- Carries one side of 13 wafer frames in a hoist-lifted cassette. Datum: inner face, lower edge, wafer axis (y 0, 183.5 mm inward); frames leave toward −y.
- Frames: 400 mm round, 380 across flats, 1.5 thick, 4.3 N. Undersides at z 16.7 + 10n; side limit 190.5 to 191.25 from the axis. They may arrive 1 mm low and must stay in at 4 m/s².
- Base: z 1.5 to 7.5, entering 2 mm; M3 threads at y −135, −35, 65, 165, z 4.5; 3 mm pin at y 0, locating y only.
- Cross frame: butts at z 150 to 161; M4 threads at y ±22, 4 mm pins at y ±36, 6 long, all z 155.5.
- Cover: z 145 to 150, entering 1.5 mm.
- Rear stop: M3 threads at y 102.8, z 29.7 and 129.7.
- Proof lift: 195 N. Washed in water.
- Static from the frames comes in by the rear stop's screws and must leave through the plate by the base's screws.
- 300 a year.

Pitch matters most, so I mill all 13 grooves and the pin holes in one set-up, from 6061-T6 plate, then anodise it with the screw seats masked. The coating insulates, so static can pass between screws and plate only where the seats are bare. The plate is 12 mm thick: grooves 7.5 mm deep put the floor 191 mm from the axis and leave 4.5 mm behind.

Each groove is 6 mm high over a 4 mm tooth. Its mouth drops 1.6 mm over the first 10 mm to lift a low frame. A 1 mm lip ahead of the seated rim holds the frame by a 30° slope; plain friction of 0.2 would give up at 2 m/s². The lip's 10° front slope lets frames in.

The front cross-frame pin gets a round hole. The rear one gets a level slot and the base pin an upright slot, so no two pins fight over one direction. The base groove has its 0.2 mm of play below, so its roof rests on the base. Screw heads sink into the outer face. An upright groove outside leaves 1.5 mm behind the slots it crosses.

The model, in CadQuery:

```python
"""Right side plate. The inner face is x = 0."""

from math import cos, radians, sin, sqrt, tan
import cadquery as cq

FRAME_D = 400
SPAN, SIDE_T, SIDE_H = 367, 12, 161
FRONT, REAR = -198, 190
STEP_Y, STEP_H = -107, 156
STEP_R = 3  # cutter's radius in the step
SLOTS, PITCH, FIRST_SHELF = 13, 10, 16.7
MOUTH_W, MOUTH_DEPTH, MOUTH_R = 7.8, 8.2, 2
MOUTH_L, MOUTH_DROP = 10, 1.6  # the mouth tapers into the slot and lifts a frame that comes in low
SLOT_W, SLOT_DEPTH, SLOT_R = 6, 7.5, 0.3  # floors 382 apart, 5.2 of shelf under a flat at the least
TOOTH_CHAMFER, LEAD_IN = 0.3, 2
LIP_H, LIP_CREST, LIP_R, LIP_PLAY = 1, 4, 3, 0.5
LIP_HOLD_ANGLE, LIP_LEAD_ANGLE = 30, 10
LIP_Y = -sqrt((FRAME_D / 2) ** 2 - (SPAN / 2) ** 2) - LIP_PLAY
OUTER_GROOVE_W, OUTER_GROOVE_DEPTH = 10, 3
HOUSING_DEPTH, BASE_PLAY, COVER_PLAY = 2, 0.2, 1  # grooves that take base and cover
BASE_T = 6
BASE_Z = 1.5
BASE_SCREW_Y, BASE_DOWEL_Y = (-135, -35, 65, 165), 0
COVER_T = 5
COVER_Z = 145
CROSS_Z = COVER_Z + COVER_T
CROSS_T = SIDE_H - CROSS_Z
CROSS_SCREW_Y, DOWEL_Y = (-22, 22), (-36, 36)
STOP_LAND = 1
STOP_ANGLE = 28
STOP_Y = (FRAME_D / 2 - (SPAN / 2 - STOP_LAND) * cos(radians(STOP_ANGLE))) / sin(radians(STOP_ANGLE))
STOP_Z = FIRST_SHELF + SLOT_W / 2 + (SLOTS - 1) * PITCH / 2
STOP_SCREW_Y, STOP_SCREW_Z = 20, (-5 * PITCH, 5 * PITCH)
CLEARANCE = {3: 3.4, 4: 4.5, 5: 5.5}
COUNTERBORE = {3: (6, 3.3), 4: (8, 4.4), 5: (10, 5.5)}
FLAT_HEAD_D, FLAT_HEAD_SUNK = 6.72, 0.5
COUNTERSINK_D = FLAT_HEAD_D + 2 * FLAT_HEAD_SUNK
DOWEL = {3: (6, 4), 4: (10, 6)}  # length pressed in, to the end of its hole, and length that stands out
DOWEL_PLAY = 0.03
DOWEL_CHAMFER = 0.3
DOWEL_SLOT_PLAY = (1, 0.05)  # along and across the slots that locate in one direction only
DOWEL_ROOM, REAMER_ROOM, REAMER_STOCK = 1, 1, 0.2
BASE_SCREWS = [(y, BASE_Z + BASE_T / 2) for y in BASE_SCREW_Y]
CROSS_SCREWS = [(y, CROSS_Z + CROSS_T / 2) for y in CROSS_SCREW_Y]
DOWELS = [(y, CROSS_Z + CROSS_T / 2) for y in DOWEL_Y]
BASE_DOWEL = (BASE_DOWEL_Y, BASE_Z + BASE_T / 2)
STOP_SCREWS = [(STOP_Y + STOP_SCREW_Y, STOP_Z + z) for z in STOP_SCREW_Z]
HOUSINGS = [(BASE_Z + (BASE_T - BASE_PLAY) / 2, BASE_T + BASE_PLAY), (COVER_Z + COVER_T / 2, COVER_T + COVER_PLAY)]


def dowel_hole(size, fit, depth, drilled_on=0):
    """The room of a reamed hole with a chamfered mouth."""
    reamed_r, drill_r = (size + fit) / 2, (size - REAMER_STOCK) / 2
    return (
        cq.Workplane("XY")
        .polyline([
            (0, 0),
            (0, size / 2 + DOWEL_CHAMFER),
            (DOWEL_CHAMFER - fit / 2, reamed_r),
            (depth, reamed_r),
            (depth, drill_r),
            (depth + drilled_on, drill_r),
            (depth + drilled_on, 0),
        ])
        .close()
        .revolve(360, (0, 0), (1, 0))
    )


def dowel_slots():
    """Outline and depth in a side plate: a level slot for the cross frame's rear dowel, an upright one for the base's."""
    return [(cq.Workplane("YZ").center(*at).slot2D(*[size + play for play in DOWEL_SLOT_PLAY], angle),
             floor + DOWEL[size][1] + DOWEL_ROOM)
            for at, angle, size, floor in ((DOWELS[1], 0, 4, 0), (BASE_DOWEL, 90, 3, HOUSING_DEPTH))]


def cap_seat(size):
    """Clearance diameter, counterbore diameter and counterbore depth."""
    return CLEARANCE[size], *COUNTERBORE[size]


def side_outline():
    return (
        cq.Workplane("YZ")
        .moveTo(FRONT, 0)
        .lineTo(REAR, 0)
        .lineTo(REAR, SIDE_H)
        .lineTo(STEP_Y, SIDE_H)
        .lineTo(STEP_Y, STEP_H + STEP_R)
        .tangentArcPoint((STEP_Y - STEP_R, STEP_H), relative=False)
        .lineTo(FRONT, STEP_H)
        .close()
    )


def lip_points():
    """Feet and crest of the lip from front to rear, as (y, height over the shelf)."""
    rear = LIP_Y - LIP_H / tan(radians(LIP_HOLD_ANGLE))
    front = rear - LIP_CREST
    return [(front - LIP_H / tan(radians(LIP_LEAD_ANGLE)), 0), (front, LIP_H), (rear, LIP_H), (LIP_Y, 0)]


def slot_room():
    """The room of one slot, with its shelf at height 0."""
    return (
        cq.Workplane("YZ")
        .polyline([(FRONT, 0), *lip_points(), (REAR, 0), (REAR, SLOT_W), (FRONT, SLOT_W)])
        .close()
        .extrude(SLOT_DEPTH)
        .edges("|X and (not <Y) and (not >Y)")
        .fillet(LIP_R)
        .faces(">X")
        .edges("not |Z")
        .fillet(SLOT_R)
    )


def slot_mouth():
    sections = [
        cq.Sketch().rect(2 * depth, width).vertices().fillet(MOUTH_R).moved(cq.Location((0, floor + width / 2, -y)))
        for y, floor, width, depth in ((FRONT, -MOUTH_DROP, MOUTH_W, MOUTH_DEPTH), (FRONT + MOUTH_L, 0, SLOT_W, SLOT_DEPTH))
    ]
    return cq.Workplane("XZ").placeSketch(*sections).loft()


slot, mouth = slot_room(), slot_mouth()
slip_fit = dowel_hole(4, DOWEL_PLAY, DOWEL[4][1] + DOWEL_ROOM, REAMER_ROOM)
shelves = [(0, 0, FIRST_SHELF + n * PITCH) for n in range(SLOTS)]
side = side_outline().extrude(SIDE_T)

# frame slots
for shelf in shelves:
    side = side.cut(slot.translate(shelf))
side = (
    side.edges("<X")
    .edges("not |Z")
    .filter(lambda e: FIRST_SHELF / 2 < e.Center().z < COVER_Z)
    .chamfer(TOOTH_CHAMFER)
)
side = side.cut(cq.Workplane("XY", origin=(0, FRONT, 0)).polygon(4, 2 * LEAD_IN).extrude(STEP_H))
for shelf in shelves:
    side = side.cut(mouth.translate(shelf))

# grooves for base and cover, and the upright one outside
for middle, width in HOUSINGS:
    side = side.cut(
        cq.Workplane("XY", origin=(0, (FRONT + REAR) / 2, middle)).box(2 * HOUSING_DEPTH, REAR - FRONT, width)
    )
side = side.cut(
    cq.Workplane("XY", origin=(SIDE_T, STEP_Y - OUTER_GROOVE_W / 2, 0))
    .box(2 * OUTER_GROOVE_DEPTH, OUTER_GROOVE_W, SIDE_H, centered=(True, True, False))
)

side = (
    side.copyWorkplane(cq.Workplane("YZ", origin=(SIDE_T, 0, 0)))
    .pushPoints(BASE_SCREWS)
    .cboreHole(*cap_seat(3))
    .pushPoints(CROSS_SCREWS)
    .cboreHole(*cap_seat(4))
    .pushPoints(STOP_SCREWS)
    .cskHole(CLEARANCE[3], COUNTERSINK_D, 90)
)
side = side.cut(slip_fit.translate((0, *DOWELS[0])))
for oblong, depth in dowel_slots():
    side = side.cut(oblong.extrude(depth))

result = side
```
